The electrical cabinet of a site robot needs a front door that keeps concrete dust out. Positions count from the centre of its opening, seen from outside.

- The opening is 594 x 536 mm in 1.5 mm sheet. On the lock side, a fixed jamb lies 16 mm behind the wall's face, and the door closes against it.
- Foam strip, 10 x 3 mm, must seal the gap all round.
- Flat hinges have their pins 296 mm to the left, centred 202 mm below and 198 mm above. Each door leaf has two M4 screws, 20 mm right of the pin and 32 mm apart.
- Two 19 mm cam locks sit 260 mm to the right, 172 mm below and 163 mm above.
- A recessed pull, 34 x 70 mm behind its face, sits 225 mm right and 5 mm below, with M3 screws 82 mm apart.
- The door's face lies flush with the wall.
- 100 a year.

A flat sheet this size would flex and leak, so the door is a pan: 590 x 532 with all four edges folded back. The folds stiffen it and give the foam strip a wall to stick to. They are 16 deep, which holds the 10 strip and meets the jamb just as the face comes flush. The gap is 2 all round, so the 3 foam is squeezed by a third.

The bends stop 3 short of each corner, which leaves a 3 x 3 hole through the face at all four, inside the foam, where dust would get in. Below the bends, each fold runs 1.3 further at both ends, to within 0.2 of the next one's inner face, so that they meet corner to corner and a weld can bridge them. The corners are welded shut, holes included, and ground flush before coating.

DC01 of 1.5 folds cleanly and keeps the door near 4 kg for two hinges. Laser cutting and bending need no tool at 100 a year.

The sheet is too thin to tap for M4, so the hinge holes are 5.4, for pressed-in nuts. The locks get round holes of 19.2. The pull gets a 35 x 71 cut-out and two 3.4 holes. Powder coat finishes it.

The part in FreeCAD (millimetres):

```python
"""Door."""

import math
import FreeCAD as App
import Part
from FreeCAD import Vector

CLEAR = {3: 3.4, 4: 4.5, 5: 5.5, 6: 6.6, 8: 9, 10: 11, 12: 13.5}
CLINCH_HOLE = 5.4  # seat of a self-clinching nut M4
SKIN = 1.5
DOOR_W, DOOR_H, DOOR_Z, DOOR_GAP = 590, 532, 647, 2
DOOR_DEEP = 16
HINGE_Z = (445, 845)
HINGE_X = -DOOR_W / 2 - DOOR_GAP / 2
HINGE_HOLE_X, HINGE_HOLE_Z = 20, 16
LOCK_X, LOCK_Z, LOCK_D = 260, (475, 810), 19
PULL_X = 225
PULL_Z = 642
PULL_POCKET, PULL_SCREWS = (30, 66), [(0, -41), (0, 41)]


def grid(dx, dy, x=0, y=0):
    """The corners of a rectangle about (x, y); two points if one side is 0."""
    return sorted({(x + i * dx / 2, y + j * dy / 2) for i in (-1, 1) for j in (-1, 1)})


def holes(d, start, end, points):
    return [Part.makeCylinder(d / 2, end - start, Vector(x, y, start)) for x, y in points]


def strip(w, deep, t):
    """The section of a bent sheet, in the xz plane: inside radius t at each bend."""
    h, c = w / 2, w / 2 - 2 * t

    def line(x1, z1, x2, z2):
        return Part.makeLine(Vector(x1, 0, z1), Vector(x2, 0, z2))

    def bend(side, r):
        k = r * math.sqrt(0.5)
        return Part.Arc(
            Vector(side * (c + r), 0, -2 * t),
            Vector(side * (c + k), 0, -2 * t + k),
            Vector(side * c, 0, -2 * t + r),
        ).toShape()

    edges = [
        line(-h, -deep, -h, -2 * t),
        bend(-1, 2 * t),
        line(-c, 0, c, 0),
        bend(1, 2 * t),
        line(h, -2 * t, h, -deep),
        line(h, -deep, h - t, -deep),
        line(h - t, -deep, h - t, -2 * t),
        bend(1, t),
        line(c, -t, -c, -t),
        bend(-1, t),
        line(-h + t, -2 * t, -h + t, -deep),
        line(-h + t, -deep, -h, -deep),
    ]
    return Part.Face(Part.Wire(edges))


def pan(w, d, deep, t):
    """A sheet with its face on z = 0 and four flanges folded down."""
    folds = []
    for across, along, angle in ((w, d, 0), (d, w, 90)):
        length = along - 4 * t
        fold = strip(across, deep, t).translated(Vector(0, -length / 2, 0)).extrude(Vector(0, length, 0))
        folds.append(fold.rotated(Vector(0, 0, 0), Vector(0, 0, 1), angle))
    return folds[0].fuse(folds[1]).removeSplitter()


def plate(w, d, t, radius, x=0, y=0, z=0):
    box = Part.makeBox(w, d, t, Vector(x - w / 2, y - d / 2, z))
    return box.makeFillet(radius, [e for e in box.Edges if e.BoundBox.ZLength > t / 2])


def make_door():
    part = pan(DOOR_W, DOOR_H, DOOR_DEEP, SKIN)
    run = SKIN - 0.2  # below the bends the folds run on and meet corner to corner; the weld, left off here, closes them and the holes in the face
    ends = []
    for w, d, points in (
        (SKIN, run, grid(DOOR_W - SKIN, DOOR_H - 4 * SKIN + run)),
        (run, SKIN, grid(DOOR_W - 4 * SKIN + run, DOOR_H - SKIN)),
    ):
        for x, y in points:
            ends.append(Part.makeBox(w, d, DOOR_DEEP - 3 * SKIN, Vector(x - w / 2, y - d / 2, -DOOR_DEEP)))
    part = part.multiFuse(ends).removeSplitter()

    cuts = holes(LOCK_D + 0.2, -SKIN, 0, [(LOCK_X, z - DOOR_Z) for z in LOCK_Z])
    for z in HINGE_Z:
        cuts += holes(CLINCH_HOLE, -SKIN, 0, grid(0, 2 * HINGE_HOLE_Z, HINGE_X + HINGE_HOLE_X, z - DOOR_Z))
    cuts.append(plate(PULL_POCKET[0] + 5, PULL_POCKET[1] + 5, SKIN, 5, PULL_X, PULL_Z - DOOR_Z, -SKIN))
    cuts += holes(CLEAR[3], -SKIN, 0, [(PULL_X + x, PULL_Z - DOOR_Z + y) for x, y in PULL_SCREWS])
    return part.cut(cuts).removeSplitter()


result = make_door()
Part.show(result)
```
